This is the fixed body of a short upright axis, 150 a year. Heights count from its back, lengths from its lower end. The back is screwed to a plate with four M4 on a 48 mm square, rows at 25 and 73 mm, centred by 9 mm sleeves. It houses and cools a tubular motor of 37 × 216 mm, axis at 26 mm, with 255 N of thrust and a 24 mm socket neck out of the back, 15 mm from the upper end. Two clamps of 53 × 20 mm, at 145 and 205 mm, and a keeper of 53 × 10 mm beyond the motor are let into the back, each on two M4 43 mm apart.

One carriage, 34 × 70 mm, stands at 47 mm height, its middle at 34.5 mm. Its M4 threads, 26 × 36 mm apart, open only towards the base. It may bring 140 N m in pitch, its static limit. A stop block 36 × 10 mm at 75 mm, on two M4 28 mm apart at 76 mm, takes 4.5 kN, and buffers strike the lower end with 3.9 kN. A spring clamp needs two M4 in the left side, at 100 and 110 mm and 6.5 mm height, and a groove for its tongue at 13 to 17 mm height.

The carriage can only be screwed from behind, and that sets the layout. Its screws go in through the back and across the motor bore, so the motor must start beyond the carriage and stop block, at 80 mm. It ends at 296 mm, a keeper follows, and the base is 310 mm long.

I extrude the finned section in 6063-T6, 60 mm wide with a 40 mm hump and a 37.5 mm bore. The seat is milled at 47 mm with a 1 mm shoulder that lines the guide up with the motor. Counterbores leave 4 mm under the carriage screws' heads.

The stop block's groove is 1.5 mm deep, because only 1 mm then remains over the bore. The socket neck slides along a slot from the upper end to a V that stops it downwards, and the keeper stops the motor upwards, so thrust doesn't depend on clamp friction. Side pockets take the mounting screws, with 1 mm of wall to the bore.

The model, in CadQuery:

```python
"""Small Z base, drawn lying on its back: x across, y from the lower end (front) to the upper end (rear), z up from the back."""

import math
import cadquery as cq

PITCH = 0.7  # ISO 261: M4 coarse
CLEARANCE = 4.5  # ISO 273 medium, M4
COUNTERBORE = 8  # DIN 974, M4
SEAT = (9, 2.1)  # H7 seats for centring sleeves: diameter, depth
FLANGE, POCKET_FLOOR = 13, 8  # the base's foot flange, and what the side pockets leave of it under the mounting screws
BORE_PLAY = 0.5  # the bore stays as extruded; the clamps press the stator against its top
POCKET_WALL = 1  # between a side pocket and the bore; on this base the screw's head keeps 0.75 from it
PROFILE_RADIUS = 0.8
SHOULDER = 1  # height of the reference edges for rail and carriages
STOP_PLAY = 0.05
CLAMP_POCKET_DEPTH = 11.5
CLAMP_PLAY = 0.5
SOCKET_FROM_REAR = 15
SOCKET_NECK = 24
SLOT_RADIUS = 8  # the socket's neck slides along a slot, whose V-shaped end stops the stator and sets it upright
SIDES = (-1, 1)

length, width, grid = 310, 60, 48
fin_top, grooves, groove_depth = 35, ((13, 17), (20, 24), (27, 31)), 5
hump, hump_top, hump_chamfer, seat_z = 40, 51, 5, 47
pockets, pocket_d = (25, 73, 121, 169), 12
motor_z, stator_d, stator_length, stator_y = 26, 37, 216, 80
socket_width, slot_depth = 30, 16
clamp, keeper, clamps = (53, 20, 6), (53, 10, 4), (145, 205)  # width, length, corner radius
clamp_screw = (4, 8, 21.5)  # size, depth, x
carriage_width, carriage_holes, carriage_y = 34, (26, 36), 34.5
carriage_floor = 4
slide, home, stroke, reserve, cap_buffer = 192, 3, 100, 1, 7
stop_length, stop_groove, stop_holes = 10, 1.5, (28, 1)
stop_screw = (4, 11)  # size, depth
spring_screw = (4, 10)  # size, depth
spring_y, spring_screw_pitch = 105, 10

tap_drill = 3.3
stop_y = slide - (home + stroke + 2 * reserve) - cap_buffer - stop_length / 2  # the stop block behind the carriage
stop_z = seat_z - stop_groove
keeper_y = stator_y + stator_length + keeper[1] / 2


def rows(spacing, ys):
    """Points in two rows along y."""
    return [(side * spacing / 2, y) for y in ys for side in SIDES]


def drill(points, d, depth, z=0):
    """Cylinders that rise from z."""
    return cq.Workplane("XY", origin=(0, 0, z)).pushPoints(points).circle(d / 2).extrude(depth)


# The finned profile
right = [(width / 2, 0)]
for low, high in grooves:
    root = width / 2 - groove_depth
    right += [(width / 2, low), (root, low), (root, high), (width / 2, high)]
right += [
    (width / 2, fin_top),
    (hump / 2, fin_top),
    (hump / 2, hump_top - hump_chamfer),
    (hump / 2 - hump_chamfer, hump_top),
]
base = (
    cq.Workplane("XZ")
    .polyline(right + [(-x, z) for x, z in reversed(right)])
    .close()
    .extrude(-length)
    .edges("|Y and (not <Z)")
    .fillet(PROFILE_RADIUS)
)
base = base.cut(
    cq.Workplane("XZ", origin=(0, 0, motor_z - BORE_PLAY / 2))
    .circle((stator_d + BORE_PLAY) / 2)
    .extrude(-length)
)

# the carriage's seat, with a reference shoulder that lines the guide up with the motor
shoulder = -carriage_width / 2
base = base.cut(
    cq.Workplane("XZ")
    .moveTo(-width / 2, seat_z + SHOULDER)
    .lineTo(shoulder, seat_z + SHOULDER)
    .lineTo(shoulder, seat_z)
    .lineTo(width / 2, seat_z)
    .lineTo(width / 2, hump_top)
    .lineTo(-width / 2, hump_top)
    .close()
    .extrude(-stop_y)
)

# socket slot
half = socket_width / 2
tip = stator_y + stator_length - SOCKET_FROM_REAR - SOCKET_NECK / 2 / math.sin(math.radians(45))
rear = length + socket_width
base = base.cut(
    cq.Workplane("XY")
    .polyline([(-half, tip + half), (0, tip), (half, tip + half), (half, rear), (-half, rear)])
    .close()
    .extrude(slot_depth)
    .edges("|Z and (not >Y)")
    .fillet(SLOT_RADIUS)
)

# For the two clamps under the stator and the keeper behind it
for (across, along, radius), y in ((clamp, clamps[0]), (clamp, clamps[1]), (keeper, keeper_y)):
    base = base.cut(
        cq.Workplane("XY")
        .center(0, y)
        .rect(across + 2 * CLAMP_PLAY, along + 2 * CLAMP_PLAY)
        .extrude(CLAMP_POCKET_DEPTH)
        .edges("|Z")
        .fillet(radius + CLAMP_PLAY)
    )

# side pockets
pocket_x = (stator_d + BORE_PLAY + pocket_d) / 2 + POCKET_WALL  # the middle of a side pocket's round end
pocket_end = width / 2 + pocket_d
base = base.cut(
    cq.Workplane("XY", origin=(0, 0, POCKET_FLOOR))
    .pushPoints(rows(pocket_x + pocket_end, pockets))
    .slot2D(pocket_end - pocket_x + pocket_d, pocket_d)
    .extrude(hump_top - POCKET_FLOOR)
)

# stop groove: its flanks take the blow on the stop block
groove_width = stop_length + STOP_PLAY
base = base.cut(
    cq.Workplane("XY", origin=(0, stop_y, stop_z))
    .slot2D(width + groove_width, groove_width)
    .extrude(hump_top - stop_z)
)

# mounting screws and sleeve seats
mounting_points = rows(grid, pockets)
base = base.cut(drill(mounting_points, CLEARANCE, POCKET_FLOOR))
base = base.cut(drill(mounting_points, *SEAT))

# stator clamp screws; a blind thread is drilled two pitches deeper
clamp_points = rows(2 * clamp_screw[2], [*clamps, keeper_y])
base = base.cut(drill(clamp_points, clamp_screw[0], clamp_screw[1], CLAMP_POCKET_DEPTH))
base = base.cut(drill(clamp_points, tap_drill, clamp_screw[1] + 2 * PITCH, CLAMP_POCKET_DEPTH))

# the carriage's screws go in from the back, through the bore, ahead of the stator
carriage_points = rows(carriage_holes[0], [carriage_y + side * carriage_holes[1] / 2 for side in SIDES])
base = base.cut(drill(carriage_points, COUNTERBORE, seat_z - carriage_floor))
base = base.cut(drill(carriage_points, CLEARANCE, carriage_floor, seat_z - carriage_floor))

# stop screws
stop_points = rows(stop_holes[0], [stop_y + stop_holes[1]])
base = base.cut(drill(stop_points, *stop_screw, stop_z - stop_screw[1]))

# spring clamp screws
spring_points = [(spring_y + side * spring_screw_pitch / 2, FLANGE / 2) for side in SIDES]
for d, depth in (spring_screw, (tap_drill, spring_screw[1] + 2 * PITCH)):
    base = base.cut(
        cq.Workplane("YZ", origin=(-width / 2, 0, 0))
        .pushPoints(spring_points)
        .circle(d / 2)
        .extrude(depth)
    )

result = base
```
